A 20 kg battery, 500 mm long, 220 wide and 150 high, lies on the flat aluminium floor of a robot's tub. Its outer end is screwed down. This part must hold the inner end, at a line 35 mm from that end, yet let the battery slide out lengthwise once the outer end is free, without a tool reaching inside. A 3 mm foam pad, 200 mm long, goes between it and the battery's top and should be squeezed by a third. Its share of the load is 100 N upward on rough ground and 76 N across the battery in an emergency stop. From the battery's centre line, the tub's nearer wall is 146 mm away. The tub is damp; 20 a year.

The battery has to slide through, so the part is a bridge that stays bolted to the floor. I fold it from 2.28 mm 5052 sheet, which bends well and stands damp without paint.

Inside it is 221 mm wide, half a millimetre clear on each side of the battery, and 152 mm high. That leaves 2 mm for the 3 mm pad. The strip is 30 mm wide. If the 100 N were spread over a hinged span, it would give 100 × 221 / 8 = 2.8 N·m on 26 mm³, about 106 MPa; the 76 N bends a leg about as hard, and the alloy yields near 190.

The feet turn outward and end 140 mm from the centre line, 6 mm short of the tub's wall. Each has a 6.6 mm hole for an M6 bolt, 128 mm out, which leaves room for a nut beside the leg. Tumbling takes the burrs off the edges that the battery passes.

The part in CadQuery (millimetres):

```python
"""Battery strap."""

import cadquery as cq

LIGHT = 2.28
BEND_R = 2.5
CLEAR = {3: 3.4, 4: 4.5, 5: 5.5, 6: 6.6, 8: 9, 10: 10.5}  # clearance holes
BATTERY = (500, 220, 150)
STRAP_W = 30
STRAP_FOOT = 28
PAD_T = 3
SIDES = (1, -1)

STRAP_PITCH, STRAP_H = BATTERY[1] + 2 * LIGHT + STRAP_FOOT + 4, BATTERY[2] + PAD_T - 1  # its pad is squeezed by a third

side, foot = BATTERY[1] / 2 + 0.5, BATTERY[1] / 2 + LIGHT + STRAP_FOOT
top = STRAP_H + LIGHT
half = [
    (side, STRAP_H),
    (side, 0),
    (foot, 0),
    (foot, LIGHT),
    (side + LIGHT, LIGHT),
    (side + LIGHT, top),
]


def bends(body, heights):
    """The edges across the strap at these heights, without those at the ends of the feet."""
    return body.edges("|X").filter(
        lambda e: abs(e.Center().y) < foot - 1 and any(abs(e.Center().z - z) < 0.01 for z in heights)
    )


strap = (
    cq.Workplane("YZ")
    .polyline(half + [(-y, z) for y, z in reversed(half)])
    .close()
    .extrude(STRAP_W / 2, both=True)
)
strap = bends(strap, (LIGHT, STRAP_H)).fillet(BEND_R)
strap = bends(strap, (0, top)).fillet(BEND_R + LIGHT)

holes = (
    cq.Workplane("XY")
    .pushPoints([(0, s * STRAP_PITCH / 2) for s in SIDES])
    .circle(CLEAR[6] / 2)
    .extrude(LIGHT)
)

result = strap.cut(holes)
```
